A small toy gear motor needs its far end closed, 20,000 times a year. With the finished outer face at z = 0, the case starts at z = 4, where it is 47.4 × 23.4 mm outside and 44.8 × 20.8 mm inside. The motor's back face lies at z = 3.7 and its round tail, 10 mm across and centred at x = −11.5, reaches down to z = 1.7; the motor must not shift along its shaft. Four 2.2 mm screws, with heads 4.2 mm across and 1.8 mm high, pass through at (±21, ±9) into the far side of the case. Nothing may stand proud where children hold it, and a rating label of 35 × 17 mm goes on the outside.

The cap is a shallow ABS tray, 4 mm deep with a 1.6 mm floor. A ring with a 10.2 mm bore stands round the motor's tail and centres it. The ring's top is at z = 3.5, so the motor has 0.2 mm of end play and is never squeezed.

Each corner has a 5 mm notch, 2.2 mm deep. The 1.8 mm screw head sits 0.4 mm below the face, on a seat 1.4 mm thick. The notches run out through the corners, so the mould needs no thin slivers of wall there.

Four short tongues, one on each side, reach 1.5 mm into the case and locate the cap before the screws go in. A recess of 36 × 18 mm and 0.3 mm deep keeps the label's edges from being picked at. Everything draws along one axis, so two mould halves parted at the rim are enough.

The part in CadQuery (millimetres):

```python
"""End cap. The outer end, with a label recess and a notch for a screw head in each corner."""

import math
import cadquery as cq

DRAFT = 0.6
LEAD_IN = 0.3
BEAM_EDGE = 0.7
RIB = 1.2
BOX_L, BOX_W, BOX_R, BOX_WALL = 48, 24, 1.5, 1.6
CAP_H = 4
EAR_Z = 34.5                    # middle of the two mounting lugs
DECK = 28.7, 30.3               # the wall between motor and gears
FIT = 0.1                       # play a side at spigots, cradles and slots
SCREW_AT = 21, 9
TAP_CLEAR = 2.4
NOTCH_D, NOTCH_DEPTH, SCREW_SEAT = 5, 2.2, 1.4
LABEL, LABEL_DEPTH, PIP_D = (36, 18), 0.3, 3
LIP_T, LIP_H = 1, 1.5
MODULE = 0.5
PINION_Z = 10
WHEEL_Z = 36
MOTOR_X = -MODULE * (WHEEL_Z + PINION_Z) / 2
MOTOR_L = 25
MOTOR_TAIL = (10, 2)
INNER_L, INNER_W = BOX_L - 2 * BOX_WALL, BOX_W - 2 * BOX_WALL


def slope(height, angle=DRAFT):
    return height * math.tan(math.radians(angle))


def both(half):
    return -half, half


def turned(*outline):
    """A solid of revolution about z from (radius, z) corners."""
    return cq.Workplane("XZ").polyline(outline).close().revolve(360, (0, 0, 0), (0, 1, 0))


def slab(x, y, z, r=0, angle=DRAFT):
    """A prism over the spans x and y, full size at z[0] and narrowing by its draft toward z[1]."""
    outline = cq.Sketch().rect(abs(x[1] - x[0]), abs(y[1] - y[0]))
    if r:
        outline = outline.vertices().fillet(r)
    return (
        cq.Workplane("XY", origin=(sum(x) / 2, sum(y) / 2, z[0]))
        .placeSketch(outline)
        .extrude(z[1] - z[0], taper=angle)
    )


def post(d, z, angle=DRAFT):
    """A round post or pin on the z axis, d across at z[0] and narrowing toward z[1]."""
    return turned((0, z[0]), (d / 2, z[0]), (d / 2 - slope(abs(z[1] - z[0]), angle), z[1]), (0, z[1]))


def bore(d, z):
    """A round bore with a lead-in at z[0]."""
    way = 1 if z[1] > z[0] else -1
    return turned((0, z[0]), (d / 2 + LEAD_IN, z[0]), (d / 2, z[0] + way * LEAD_IN), (d / 2, z[1]), (0, z[1]))


def box_wall(z):
    """The gear motor's outside between two heights; it is widest at the mounting lugs."""
    lean = slope(abs(z[0] - EAR_Z))
    return slab(both(BOX_L / 2 - lean), both(BOX_W / 2 - lean), z, BOX_R)


lean = slope(EAR_Z - CAP_H)
motor_back = DECK[0] - MOTOR_L - 2 * FIT
x, y = (INNER_L / 2 - FIT, INNER_W / 2 - FIT)

part = box_wall((CAP_H, 0)).faces("<Z").edges().fillet(BEAM_EDGE)
part = part.cut(slab(both(INNER_L / 2 - lean), both(INNER_W / 2 - lean), (CAP_H, BOX_WALL), 0.8))

seat = NOTCH_D / 2 + RIB
for side in both(1):
    for way in both(1):
        part = part.union(slab(
            (side * (SCREW_AT[0] - seat), side * (x + 0.3)),
            (way * (SCREW_AT[1] - seat), way * (y + 0.3)),
            (BOX_WALL, NOTCH_DEPTH + SCREW_SEAT), 1,
        ))
        part = part.cut(slab(
            (side * (SCREW_AT[0] - NOTCH_D / 2), side * BOX_L),
            (way * (SCREW_AT[1] - NOTCH_D / 2), way * BOX_W),
            (0, NOTCH_DEPTH), NOTCH_D / 2, 1,
        ))

for way in both(1):
    part = part.union(slab((way * (x - LIP_T - lean), way * x), both(4), (BOX_WALL, CAP_H + LIP_H)))
    part = part.union(slab((-4, 4), (way * (y - LIP_T - lean), way * y), (BOX_WALL, CAP_H + LIP_H)))

part = part.union(post(MOTOR_TAIL[0] + 2 * RIB + 0.4, (BOX_WALL, motor_back)).translate((MOTOR_X, 0, 0)))
part = part.cut(bore(MOTOR_TAIL[0] + 2 * FIT, (motor_back, BOX_WALL - 2 * FIT)).translate((MOTOR_X, 0, 0)))

part = part.cut(
    cq.Workplane("XY")
    .rarray(2 * SCREW_AT[0], 2 * SCREW_AT[1], 2, 2)
    .circle(TAP_CLEAR / 2)
    .extrude(CAP_H)
)
part = part.cut(slab(both(LABEL[0] / 2), both(LABEL[1] / 2), (0, LABEL_DEPTH), 1.5, 5))
part = part.cut(post(PIP_D, (0, 2 * LABEL_DEPTH), 5))

result = part
```
